When a robot vacuum parks, its two belly pads must meet live springs in the station. Design that spring; there are two per station, 100,000 a year.

Heights are from the floor, and y is from the middle of the station's tower, with the robot coming from −y. The parked pad's face is at height 13.1, over y −78. The spring lives under a sloping plastic ramp and comes up through a slot 12.4 wide and 20.4 long, centred on y −78. The ramp's underside is about 8.5 high there and falls toward −y by 1 mm in 10. A boss for a 2.2 mm screw looks down at y −44, with its face at height 7.0. A 1.3 mm lead is soldered on behind that screw.

It carries 1.2 A at 24 V and should press with 0.5 to 1.5 N. The pad wipes over it in both directions, several times a day for years. With no robot there, it must not spring up out of the slot. A plastic rider will be bonded under the raised part.

A strip of phosphor bronze does it all: it springs, conducts and takes solder. I stamp it 7 mm wide and 0.4 thick, and plate it with nickel against wear.

From the screw it runs flat under the ramp, then rises at 48° to a round crown of 7 mm inner radius, alike on both sides, so a pad can slide on from either. The crown stands 14.9 mm high, and the parked pad presses it down by 1.8.

Over the 34 mm from the screw the strip gives about 0.3 N/mm, or 0.6 N. The model shows it as it sits; it is made with 2° more upward bend at the screw. That is 1.2 mm at the crown and adds 0.4 N of preload, for about 1 N in all. At the screw hole, the weakest section, that is about 280 MPa, well within hard bronze.

Past the crown a tail runs 4 mm under the slot's edge. It bears on the ramp from below and keeps the spring down. Behind the screw a tag with a 1.6 mm hole takes the lead.

The model, in CadQuery:

```python
"""Dock contact."""

import math
import cadquery as cq

SMALL_HOLE = 2.4
CONTACT_Y = -78
CONTACT_W = 7
CONTACT_T, CONTACT_Z, CONTACT_SCREW_Y, CONTACT_RISE, CONTACT_R = 0.4, 6.6, -44, 48, (1.5, 7)


def polar(r, angle, about=(0, 0)):
    return (about[0] + r * math.cos(math.radians(angle)), about[1] + r * math.sin(math.radians(angle)))


def holes(spots, d, z0, z1):
    return cq.Workplane("XY").workplane(offset=z0).pushPoints(spots).circle(d / 2).extrude(z1 - z0)


CONTACT_SLOPE = 6.7
CONTACT_ENDS = (CONTACT_SCREW_Y + 9, 3.2)


def contact_half(grow):
    """From the crown of the dock's contact down to its flat, on the underside (grow 0) or the top."""
    foot, crown = CONTACT_R
    rise = math.radians(CONTACT_RISE)
    middle = (0, CONTACT_Z + (foot + CONTACT_T) * (1 - math.cos(rise)) + CONTACT_SLOPE * math.sin(rise) - crown * math.cos(rise))
    heel = (crown * math.sin(rise) + CONTACT_SLOPE * math.cos(rise) + (foot + CONTACT_T) * math.sin(rise), CONTACT_Z + foot + CONTACT_T)
    return [polar(crown + grow, a, middle) for a in (90, 90 - CONTACT_RISE)] + [polar(foot + CONTACT_T - grow, 270 - CONTACT_RISE * f, heel) for f in (1, 0.5, 0)]


def make_dock_contact():
    """About the middle of its crown, which the docked robot's pad presses down by 1.8 mm."""
    ends = {1: CONTACT_ENDS[0] - CONTACT_Y, -1: -contact_half(0)[-1][0] - CONTACT_ENDS[1]}
    top, *under = contact_half(0)
    a, b, c, d = under
    ma, mb, mc, md = [(-y, z) for y, z in under]
    profile = (
        cq.Workplane("YZ")
        .moveTo(ends[-1], CONTACT_Z)
        .lineTo(*md)
        .threePointArc(mc, mb)
        .lineTo(*ma)
        .threePointArc(top, a)
        .lineTo(*b)
        .threePointArc(c, d)
        .lineTo(ends[1], CONTACT_Z)
    )
    top, *over = contact_half(CONTACT_T)
    a, b, c, d = over
    ma, mb, mc, md = [(-y, z) for y, z in over]
    profile = (
        profile
        .lineTo(ends[1], CONTACT_Z + CONTACT_T)
        .lineTo(*d)
        .threePointArc(c, b)
        .lineTo(*a)
        .threePointArc(top, ma)
        .lineTo(*mb)
        .threePointArc(mc, md)
        .lineTo(ends[-1], CONTACT_Z + CONTACT_T)
        .close()
    )
    return (
        profile.extrude(CONTACT_W / 2, both=True)
        .cut(holes([(0, CONTACT_SCREW_Y - CONTACT_Y)], SMALL_HOLE, 0, 10))
        .cut(holes([(0, ends[1] - 2.5)], 1.6, 0, 10))
    )


result = make_dock_contact()
```
